Rear cap over a motor's feedback board, opened for service. Datum: the lid's sealing face z = 0, z outward; angles from x.

It meets a ring that has:
- a spigot of Ø77.9, which enters the lid by 2.2 mm
- a rim of Ø98 with a gasket, squeezed to 0.8 mm
- a raised metal stop of Ø92, 0.8 high, on which the lid stands; it is milled away round the M4 threads and at the notch, and the gasket reaches in there
- four bores of Ø6 on Ø88 at 60°, 150°, 240° and 330°, with the ring's own screws sunk in them
- four M4 threads on Ø88 at 30°, 120°, 210° and 300°, 7 deep
- a prying notch at 180°, 8 wide, cut 2.5 mm into the rim

Under the lid lies a board of Ø74, whose screw heads reach z = 7. The joint must keep out jets of water, also at the notch. Yearly need: 2,000.

A shallow cap with thin, even walls is pressure die casting work, here in A380. Only the sealing face and the inner flanks of the four screw bosses are machined, with 0.5 mm of stock; the flanks are bored to 78 mm and centre the lid on the spigot.

The lid is 97 across, just inside the ring's rim, so the prying notch stays open to a blade. That notch reaches in to radius 46.5. The lid's rim is 4.5 mm wide and reaches in to radius 44, which leaves 2.5 mm of sealed width behind the notch. The seal is narrowest at the ring's four Ø6 bores: they reach out to radius 47, and the lid's edge at 48.5 leaves 1.5 mm there. That band is unbroken, but the lid can't be made any smaller.

Height is 14 with a 3 mm top, so 4 mm stays free above the board's screw heads. Bosses of 11 mm carry the screws and clear the board's edge.

The screw holes are cored with draft and narrow to about 4.5 mm at the top, enough for M4 without drilling. An M4 x 20 screw enters the ring by 5 mm.

The part in CadQuery (millimetres):

```python
"""Lid."""

import math
import cadquery as cq

FRAME = 140
DIE_STOCK, DIE_DRAFT = 0.5, 1.5  # pressure die castings
CLEARANCE = {3: 3.4, 4: 4.5, 5: 5.5, 6: 6.6}
FLUTE_ANGLE = 30
CARRIER_SPIGOT_D = 78
CARRIER_SPIGOT_L = 3
RIM_PCD = 88
LID_D, LID_H, LID_THREAD = 97, 14, 4
LID_WALL, LID_RIM, LID_BOSS_D = 3, 4.5, 11  # the rim seals inside the notch


def polar(radius, angle):
    return radius * math.cos(math.radians(angle)), radius * math.sin(math.radians(angle))


def circle_of(diameter, count, first=0):
    return [polar(diameter / 2, first + k * 360 / count) for k in range(count)]


LID_HOLES = circle_of(RIM_PCD, 4, FLUTE_ANGLE)


def top(z):
    return cq.Workplane("XY", origin=(0, 0, z))


SEAT_R = CARRIER_SPIGOT_D / 2
LID_SEAT = [(SEAT_R + 0.3, 0), (SEAT_R, 0.3), (SEAT_R, CARRIER_SPIGOT_L)]


def room_outline():
    """The round room, notched by the screw bosses centred on its wall."""
    radius = LID_D / 2 - LID_RIM
    half = math.degrees(2 * math.asin(LID_BOSS_D / 4 / radius))  # half the angle a boss takes up
    sketch = cq.Sketch()
    for k in range(4):
        angle = FLUTE_ANGLE + k * 90
        sketch = sketch.arc(
            polar(radius, angle - half),
            polar(radius - LID_BOSS_D / 2, angle),
            polar(radius, angle + half),
        ).arc(
            polar(radius, angle + half),
            polar(radius, angle + 45),
            polar(radius, angle + 90 - half),
        )
    return sketch.assemble().vertices().fillet(3).reset()


def cast_lid():
    body = (
        top(-DIE_STOCK)
        .circle(LID_D / 2)
        .extrude(LID_H + DIE_STOCK, taper=DIE_DRAFT)
        .faces(">Z")
        .edges()
        .fillet(1)
    )
    room = top(-DIE_STOCK).placeSketch(room_outline()).extrude(LID_H - LID_WALL + DIE_STOCK, taper=2.5)
    ceiling = cq.selectors.BoxSelector(
        (-LID_D, -LID_D, LID_H - LID_WALL - 0.01), (LID_D, LID_D, LID_H - LID_WALL + 0.01)
    )
    body = body.cut(room).edges(ceiling).fillet(1)
    holes = (
        top(-DIE_STOCK)
        .pushPoints(LID_HOLES)
        .circle(CLEARANCE[LID_THREAD] / 2 + 0.4)
        .extrude(LID_H + DIE_STOCK, taper=DIE_DRAFT)
    )
    return body.cut(holes)


seat = (
    cq.Workplane("XZ")
    .polyline([(0, -1), (FRAME, -1), (FRAME, 0), *LID_SEAT, (0, CARRIER_SPIGOT_L)])
    .close()
    .revolve(360, (0, 0), (0, 1))
)

result = cast_lid().cut(seat)
```
